Under a simulator's platform, two leg joints hang side by side from a metal block, and their outward ends need a guard against fingers and knocks. Taking the middle of the block's top edge as datum, its flat outer face has M6 threads 35 mm to each side and 22 down; the joints' ears, 16 mm in radius, are centred 70 mm to each side and 105 down, and end 1 mm behind that face. From there each leg, for its first 60 mm a fork 68 wide along the face and 32 thick, runs down and away at 35 degrees from plumb and may lean outward by 25, while another part lies flat on the block's top; nine guards are needed a year.

Since the ears stop just behind the block's face, a flat plate can cover them with no spacers or bends. I laser-cut it from 6 mm 6061-T6, stiff enough to hang from two screws near its top, and tumble it because hands reach this place.

It is 236 mm wide and ends 150 mm below the datum, which covers the ears down to 121 mm with some margin. The lower corners are cut at 45 degrees by 58 mm, because there the legs come out past the plate when they lean outward. The cut still passes 25 mm from the ears' centres, so their 16 mm radius stays covered. The upper edge sits 1 mm below the block's top, so it can't hold off the part that is clamped there. Two 6.6 mm holes match the threads.

The part in FreeCAD (millimetres):

```python
"""Head plate."""

import FreeCAD as App
import Part
from FreeCAD import Vector

CLEAR = {3: 3.4, 4: 4.5, 5: 5.5, 6: 6.6, 8: 9, 10: 11, 16: 17.5}
HEAD_PLATE_WIDE = 236
HEAD_PLATE_HIGH = 150
HEAD_PLATE_CUT = 58
HEAD_PLATE_THICK = 6
HEAD_PLATE_SCREWS = [(-35, -22), (35, -22)]


def outline(points):
    corners = [Vector(x, y, 0) for x, y in points]
    return Part.Face(Part.makePolygon(corners + corners[:1]))


side = [(HEAD_PLATE_WIDE / 2 - HEAD_PLATE_CUT, -HEAD_PLATE_HIGH), (HEAD_PLATE_WIDE / 2, HEAD_PLATE_CUT - HEAD_PLATE_HIGH), (HEAD_PLATE_WIDE / 2, -1)]
p = outline([*side, *[(-x, y) for x, y in side[::-1]]]).extrude(Vector(0, 0, HEAD_PLATE_THICK))
p = p.makeFillet(6, [e for e in p.Edges if e.BoundBox.ZLength > HEAD_PLATE_THICK / 2])
for x, y in HEAD_PLATE_SCREWS:
    p = p.cut(Part.makeCylinder(CLEAR[6] / 2, HEAD_PLATE_THICK + 2, Vector(x, y, -1)))

result = p
Part.show(result)
```
